- Closes the open top of a hollow ABS stamp handle and takes the push of the palm: 40 N for each print, 150 N in a hard blow.
- Datum: centre of the handle's rim, z up.
- Rim: 24.4 mm across outside and 1.3 mm wide, with a thumb flat 8.6 mm in front of the axis.
- Mouth: 21.8 mm across, 3 mm deep, with a flat 7.3 mm in front of the axis and corners of 2.5 mm radius.
- Grooves in the mouth, left and right: 8 mm long, 0.2 mm deep, deepest at z = -1.4.
- A tongue on the handle's front rises to z = 4.7. It is an arch 15.2 mm wide at the rim and continues the thumb flat.
- Pressed on by hand, without glue. It should stay on when tugged with 50 N.
- Height available above the rim: 8.2 mm, which makes the stamp 77 mm high.
- 200,000 a year.

The palm needs a smooth dome that rests on the handle's rim and snaps in without glue. The cap is injection moulded in red ABS, 8 mm high, with a wall of 1.6 mm at the crown.

Its lip is 2.8 mm long in a 3 mm mouth, so the shoulder takes the push and the lip carries none. The lip has 0.05 mm of play round its curved side and a 0.3 mm lead-in. Its front flat stops the cap from turning. An arched notch clears the handle's tongue by 0.15 mm and leaves the thumb flat unbroken.

Two beads, 7 mm long, sit at the sides, away from the mouth's stiff corners. They catch behind the mouth by 0.4 mm and press lightly on the bottom of the grooves. For this the grooves must be 0.35 mm deep in place of 0.2 mm, which I ask of the handle's designer; about 0.9 mm of the rim stays behind them.

The loosest fit sets the size of that catch. With 0.25 mm, I estimate that the cap would pull off at 67 N, but at only 14 N at the loosest fit, so not every cap would stand the 50 N tug. The force grows roughly with the catch, so the loosest fit costs about 0.2 mm of it. With 0.4 mm the loosest cap holds about 54 N, and a middling one takes some 110 N or a little more to press on, still a push of the palm.

The part in FreeCAD (millimetres):

```python
"""Cap. Origin: on the axis, at the seam."""

from math import cos, radians, sin

import FreeCAD as App
import Part
from FreeCAD import Vector

HANDLE_R = 12.2
CAP_H = 8
CAP_PROFILE = [(HANDLE_R, 0), (11.3, 3.8), (8.6, 6.6), (0, CAP_H)]
CAP_ENDS = (91, 180)
FLAT_Y, DRAFT = 8.6, 1
TONGUE_W, TONGUE_H, TONGUE_PLAY = 15.2, 4.7, 0.15
TONGUE_PROFILE, TONGUE_ENDS = [(TONGUE_W / 2, 0), (7.1, 2.2), (5.6, 3.7), (3, 4.5), (0, TONGUE_H)], (93, 180)
WALL = 1.6
RIM_T = 1.3
MOUTH_R = 2.5
LIP_T = 1.1
LIP_H = 2.8
LIP_PLAY = 0.05
LIP_LEAD = 0.3
BEAD_H = 0.35  # the depth that the handle's grooves must get
BEAD_R = 1.2
BEAD_L = 7
BEAD_GRIP = 0.05
CAP_ROOM = [(HANDLE_R - RIM_T - LIP_T, -LIP_H), (9.3, 2.8), (7.5, 5.2), (0, CAP_H - WALL)]


def heading(angle):
    return Vector(cos(radians(angle)), 0, sin(radians(angle)))


def spline(profile, tangents):
    """A smooth cubic edge through (x, z) points; where the tangent is None, the curvature runs on."""
    points = [Vector(x, 0, z) for x, z in profile]
    gaps = [(q - p).Length for p, q in zip(points, points[1:])]
    slopes = [Vector() if tangent is None else tangent for tangent in tangents]
    for _ in range(60):  # settles the free slopes
        for i, tangent in enumerate(tangents):
            if tangent is None:
                a, b = gaps[i - 1], gaps[i]
                pull = (points[i] - points[i - 1]) * (3 * b / a) + (points[i + 1] - points[i]) * (3 * a / b)
                slopes[i] = (pull - slopes[i - 1] * b - slopes[i + 1] * a) * (0.5 / (a + b))
    poles, knots = [points[0]], [0.0]
    for i, gap in enumerate(gaps):
        poles += [points[i] + slopes[i] * (gap / 3), points[i + 1] - slopes[i + 1] * (gap / 3)]
        knots.append(knots[-1] + gap)
    poles.append(points[-1])
    curve = Part.BSplineCurve()
    curve.buildFromPolesMultsKnots(poles, [4] + [2] * (len(points) - 2) + [4], knots, False, 3)
    return curve.toShape()


def behind_flat(inset=0, draft=DRAFT):
    """A block that fills the axis side of the thumb flat, or of a plane behind it."""
    size = 4 * HANDLE_R
    block = Part.makeBox(size, size, size, Vector(-size / 2, 0, -size / 2))
    return block.rotated(Vector(), Vector(1, 0, 0), draft).translated(Vector(0, inset - FLAT_Y, 0))


def knob(profile, ends, front):
    """A smooth profile turned about z, and cut off at the front plane."""
    start, end = ends
    curve = spline(profile, [heading(start), *[None] * (len(profile) - 2), heading(end)])
    (r, bottom), (_, top) = profile[0], profile[-1]
    sides = Part.makePolygon([Vector(0, 0, top), Vector(0, 0, bottom), Vector(r, 0, bottom)])
    face = Part.Face(Part.Wire([curve, *sides.Edges]))
    return face.revolve(Vector(), Vector(0, 0, 1), 360).common(front)


def mouth(depth, bead_l, play=0, grip=0):
    """The cap's lip, shaped as the handle's mouth less the play: a snap bead on each side, and a flat that keeps the cap from turning."""
    ring = Part.makeTorus(
        HANDLE_R - RIM_T + BEAD_H + grip - BEAD_R, BEAD_R, Vector(0, 0, -LIP_H / 2), Vector(0, 0, 1)
    )
    beads = ring.common(Part.makeBox(2 * HANDLE_R, bead_l, LIP_H, Vector(-HANDLE_R, -bead_l / 2, -LIP_H)))
    # turned so that the cylinder's seam line falls in the part that the flat removes
    plug = Part.makeCylinder(HANDLE_R - RIM_T - play, depth, Vector(0, 0, -depth)).rotated(
        Vector(), Vector(0, 0, 1), -90
    )
    seat = plug.fuse(beads).common(behind_flat(RIM_T))
    corners = [edge for edge in seat.Edges if isinstance(edge.Curve, Part.Ellipse)]
    seat = seat.makeFillet(MOUTH_R, corners)
    if play:
        bottom = min(seat.Faces, key=lambda face: face.CenterOfMass.z)
        seat = seat.makeChamfer(LIP_LEAD, bottom.Edges)
    return seat


def tongue(play=0):
    """The arch in which the handle's flat rises into the cap."""
    profile = [(x + play * 2 * x / TONGUE_W, z + play * z / TONGUE_H) for x, z in TONGUE_PROFILE]
    points = profile + [(-x, z) for x, z in reversed(profile[:-1])]
    start, top = TONGUE_ENDS
    between = [None] * (len(profile) - 2)
    tangents = [heading(start), *between, heading(top), *between, heading(-start)]
    (x, z) = profile[0]
    base = Part.makeLine(Vector(-x, 0, z), Vector(x, 0, z))
    face = Part.Face(Part.Wire([spline(points, tangents), base]))
    return face.extrude(Vector(0, -HANDLE_R, 0)).cut(behind_flat(RIM_T))


result = (
    knob(CAP_PROFILE, CAP_ENDS, behind_flat(0, -DRAFT))
    .cut(tongue(TONGUE_PLAY))
    .fuse(mouth(LIP_H, BEAD_L, LIP_PLAY, BEAD_GRIP))
    .cut(knob(CAP_ROOM, CAP_ENDS, behind_flat(RIM_T + LIP_T, -DRAFT)))
    .removeSplitter()
)
Part.show(result)
```
